A drone's tail comes off for transport. At each of its two feet a fitting joins the fin to the end of a boom, and completes the servo wiring as it is pushed on.

Datum: the boom's axis and its end face.

- Boom: 25 mm diameter, with horizontal 4.3 mm cross holes 26 and 66 mm ahead. A plug inside backs the bolts and carries the other connector half; its 2 mm flange covers the tube's end and forms the end face.
- Fin: 5 mm thick, upright above the axis, foot 14 mm up, from 67 mm behind to 83 mm ahead.
- Connector half: 10 mm long, 11 wide, 8 high, on the axis directly behind the end face. Its leads go aft, then up into the fin 27 to 35 mm behind.
- Loads: 14 N vertical, and 8 N sideways 125 mm above the axis.
- Six a year; outdoor use in dry weather.

The sideways load twists the joint with 8 N × 125 mm = 1 N m, so the fitting needs positive cross bolts. Its long grip on the boom takes the bending from the vertical load, which acts behind the boom's end. I print it in PA12 powder, which allows a round socket, a fin slot and a connector seat in one piece.

The socket is 25.5 mm in bore and 92 mm deep, in a body 33 mm across. Powder printing holds that bore only to about ±0.3 mm: one of 25.2 mm could come out at 24.9 mm and not slide on the boom, while this one keeps at least 0.2 mm of play. It can also have 0.8 mm, so a 3 mm slit runs along the socket's underside, and the bolts draw its sides onto the boom. It rises as a teardrop to a 12 mm wide lip, 28 mm above the axis. The 5.2 mm slot there holds 14 mm of fin. Two M4 holes cross the socket, with flat seats 29 mm apart for head and nut.

A 3 mm wall stops on the boom's end and carries a pocket for the connector. Behind it the body is open, so leads can be fitted and powder removed. It ends 28 mm behind the joint, with its top raked forward by 22°, and the leads turn up just behind it.

The model, in FreeCAD:

```python
"""Fin root. A teardrop socket for the boom's end, slotted for the fin, slit underneath and open at the rear; a thin wall in it carries the tail's connector half.
The origin lies on the boom's axis, 468 mm ahead of the end face; y points forward and z up."""

import math
import FreeCAD as App
import Part
from FreeCAD import Vector

SIDES = (-1, 1)
BOND = 0.1  # glue line
SKIN = 0.5
CORE_T = 4
M4_CLEAR = 4.5
LEAD_IN = 0.5
BOOM_D = 25
BOOM_AFT = -466
TAIL_BOLTS = (-442, -402)
PLUG_GROOVE = (8, 6)
PLUG_FLANGE = 2
TAIL_JOINT, TAIL_CONNECTOR = BOOM_AFT - PLUG_FLANGE, (10, 11, 8)  # mates as the tail is pushed home
PANEL_T = CORE_T + 2 * SKIN
NOSE_L = 5
FIN_TE = -535
FIN_ROOT_UP = 14
FIN_ROOT_CHORD = 145
CAP_WALL = 1.6
ROOT_Y, ROOT_D, ROOT_UP, ROOT_LIP, ROOT_GRIP, ROOT_RAKE, ROOT_RECESS = (-496, -376), 33, 28, 12, 29, 22, 18
ROOT_BORE = BOOM_D + 0.5  # slides on the boom even when it is printed 0.3 small
ROOT_SLIT = 3  # the tail bolts still close the socket on the boom when its bore is printed 0.3 large


def block(x, y, z):
    """A box between the limits x, y and z."""
    return Part.makeBox(abs(x[1] - x[0]), abs(y[1] - y[0]), abs(z[1] - z[0]), Vector(min(x), min(y), min(z)))


def lengthwise(d, y):
    """A round hole or boss along y."""
    return Part.makeCylinder(d / 2, abs(y[1] - y[0]), Vector(0, min(y), 0), Vector(0, 1, 0))


def crosswise(d, x, y=0, z=0):
    """A round hole or boss along x."""
    return Part.makeCylinder(d / 2, abs(x[1] - x[0]), Vector(min(x), y, z), Vector(1, 0, 0))


def mouth(d, at, way):
    """The lead-in of a bore of diameter d, whose mouth lies at `at` and looks along `way`."""
    return Part.makeCone(d / 2 + LEAD_IN + 0.2, d / 2 - 0.2, LEAD_IN + 0.4, at + way * 0.2, way * -1)


def around(half):
    return (-half, half)


def connector_pocket(way):
    """Seats one half of the tail connector against a shoulder, with a gap for its leads; way: 1 ahead of the joint, -1 behind it."""
    length, width, height = TAIL_CONNECTOR
    seat = block(around(width / 2 + BOND), (TAIL_JOINT, TAIL_JOINT + way * length), around(height / 2 + BOND))
    leads = block(around(PLUG_GROOVE[0] / 2), (TAIL_JOINT, TAIL_JOINT + way * 2 * length), around(height / 2 - 1))
    return seat.fuse(leads)


def rear(x, z):
    """A point of the outline, on the rear end."""
    return Vector(x, ROOT_Y[0], z)


# The flanks touch the circle at the angle `lean` and meet the top in rounded corners
radius, corner_r = ROOT_D / 2, 1.5
lean = math.atan2(ROOT_UP, ROOT_LIP / 2) - math.acos(radius / math.hypot(ROOT_LIP / 2, ROOT_UP))
touch_x, touch_z = radius * math.cos(lean), radius * math.sin(lean)
corner_z = ROOT_UP - corner_r
corner_x = (radius - corner_r - corner_z * math.sin(lean)) / math.cos(lean)
flank_x, flank_z = corner_x + corner_r * math.cos(lean), corner_z + corner_r * math.sin(lean)
middle = (lean + math.pi / 2) / 2
mid_x, mid_z = corner_x + corner_r * math.cos(middle), corner_z + corner_r * math.sin(middle)

outline = Part.Wire([edge.toShape() for edge in (
    Part.Arc(rear(-touch_x, touch_z), rear(0, -radius), rear(touch_x, touch_z)),
    Part.LineSegment(rear(touch_x, touch_z), rear(flank_x, flank_z)),
    Part.Arc(rear(flank_x, flank_z), rear(mid_x, mid_z), rear(corner_x, ROOT_UP)),
    Part.LineSegment(rear(corner_x, ROOT_UP), rear(-corner_x, ROOT_UP)),
    Part.Arc(rear(-corner_x, ROOT_UP), rear(-mid_x, mid_z), rear(-flank_x, flank_z)),
    Part.LineSegment(rear(-flank_x, flank_z), rear(-touch_x, touch_z)),
)])
part = Part.Face(outline).extrude(Vector(0, ROOT_Y[1] - ROOT_Y[0], 0))
ends = [e for e in part.Edges if min(abs(e.CenterOfMass.y - y) for y in ROOT_Y) < 0.01]
part = part.makeFillet(1.2, ends)

# The rear end is raked forward above the boom's axis
run = ROOT_D * math.tan(math.radians(ROOT_RAKE))
rake = Part.makePolygon([
    Vector(-ROOT_D, ROOT_Y[0] - run, -ROOT_D),
    Vector(-ROOT_D, ROOT_Y[0] + run, ROOT_D),
    Vector(-ROOT_D, ROOT_Y[0] - run, ROOT_D),
    Vector(-ROOT_D, ROOT_Y[0] - run, -ROOT_D),
])
part = part.cut(Part.Face(rake).extrude(Vector(2 * ROOT_D, 0, 0)))

part = part.cut(lengthwise(ROOT_BORE, (TAIL_JOINT, ROOT_Y[1])))
part = part.cut(lengthwise(ROOT_BORE, (ROOT_Y[0] - ROOT_D, TAIL_JOINT - 3)))
length, width, height = TAIL_CONNECTOR
part = part.fuse(block(around(width / 2 + CAP_WALL), (TAIL_JOINT, TAIL_JOINT - length - CAP_WALL), around(height / 2 + CAP_WALL))).removeSplitter()
part = part.cut(connector_pocket(-1))
part = part.cut(mouth(ROOT_BORE, Vector(0, ROOT_Y[1], 0), Vector(0, 1, 0)))
part = part.cut(block(around(ROOT_SLIT / 2), (TAIL_JOINT, ROOT_Y[1] + 1), (-ROOT_D, 0)))
part = part.cut(block(around(PANEL_T / 2 + BOND), (ROOT_Y[0], FIN_TE + FIN_ROOT_CHORD + NOSE_L + 0.5), (FIN_ROOT_UP, ROOT_UP)))
for y in TAIL_BOLTS:
    part = part.cut(crosswise(M4_CLEAR, around(ROOT_D), y))
    for s in SIDES:
        part = part.cut(crosswise(ROOT_RECESS, (s * ROOT_GRIP / 2, s * ROOT_D), y))

result = part.removeSplitter()
Part.show(result)
```
